- Purpose: press a loose ferrite core, 11 wide and 20.4 long, down onto its partner whenever a sensor's hood is latched.
- It lies between the hood's roof and the core's flat top. The gap is 1.7 mm with the hood open, 0.95 mm latched and 0.8 mm with the hood pressed down; tolerances may take another 0.3 mm.
- The roof has a flat seat, 9 mm wide (x) and 16.6 mm long (y), centred over the core, with low shoulders at its ends.
- Force: 3 to 8 N when latched, and at least 1 N when open so that nothing rattles.
- It is put in from below, past four lips with tips at x=±5, between 6.75 and 8.25 mm from the centre in y.
- 100 openings, years of standing latched, -25 to 60 °C, dry air.
- 200,000 a year.

With as little as 0.5 mm of height left, only a thin leaf fits. I stamp it from full-hard 301 stainless strip, 0.12 mm thick, and form it to a shallow bow. The middle presses on the core and both tips rest in the roof's seat.

As a beam 11 mm wide on a 16 mm span it has 48EI/L³, or about 3.5 N/mm. Formed about 0.6 mm higher than the open gap, it gives 2 N there. The hood's closing adds 0.75 mm, so it presses with about 4.5 N when latched. That bends the middle with 4.5 × 16 / 4 = 18 N·mm, or about 680 MPa on a section modulus of 0.0264 mm³; pressed quite flat, it sees about 770 MPa. Full-hard 301 yields at about 965 MPa and springs back; annealed strip would stay flat.

In the open hood the bow has a radius of about 21 mm. Flattened, the leaf is 16.4 mm long, so it still lies inside the 16.6 mm seat and doesn't jam against the shoulders.

The full width would catch the lips by 0.5 mm a side. I clip the corners, from 11 mm wide down to 8 mm at the tips, which lets the leaf pass and also fits the seat's 9 mm.

The part in build123d (millimetres):

```python
"""Leaf spring, drawn as it sits in the open hood, 1.7 high, with the core's top at z = 0. Free, it is formed about 2.3 high."""

from math import cos, radians, tan
from build123d import *

HOOD_H = 15.1
HOOD_WALL = 1
ROOF_Z = HOOD_H - HOOD_WALL
UPPER_H = 12.6
PROUD = 0.7  # the lower core's ends over the deck
LIFT = 0.9  # of the upper core off its lips, with the rim on the deck; 0.75 once the hood hangs on its latch
REST = PROUD - LIFT  # its ends over the rim while the hood is open
LEAF_X, LEAF_SPAN, LEAF_T, LEAF_ANGLE = 11, 16, 0.12, 21
LEAF_TIP, LEAF_CLIP = 8, 3  # its corners are clipped to pass the lips
LEAF_ROOM = ROOF_Z - REST - UPPER_H
LEAF_APEX = LEAF_SPAN / 2 * tan(radians(LEAF_ANGLE))  # where the lines of its tips cross
LEAF_R = (LEAF_APEX - LEAF_ROOM + LEAF_T) / (1 / cos(radians(LEAF_ANGLE)) - 1)


def leaf_plan(span, clip):
    x, y = LEAF_X / 2, span / 2
    quarter = [(x, y - clip), (LEAF_TIP / 2, y)]
    half = quarter + [(-u, v) for u, v in quarter[::-1]]
    return half + [(-u, -v) for u, v in half]


tip = LEAF_ROOM - LEAF_T / 2
with BuildPart() as leaf:
    with BuildSketch(Plane.YZ):
        with BuildLine():
            FilletPolyline((-LEAF_SPAN / 2, tip), (0, tip - LEAF_APEX), (LEAF_SPAN / 2, tip), radius=LEAF_R)
        trace(line_width=LEAF_T)
    extrude(amount=LEAF_X / 2, both=True)
    with BuildSketch():
        Polygon(*leaf_plan(LEAF_SPAN + LEAF_T / 2, LEAF_CLIP), align=None)
    extrude(amount=2 * LEAF_ROOM, both=True, mode=Mode.INTERSECT)

result = leaf.part
```
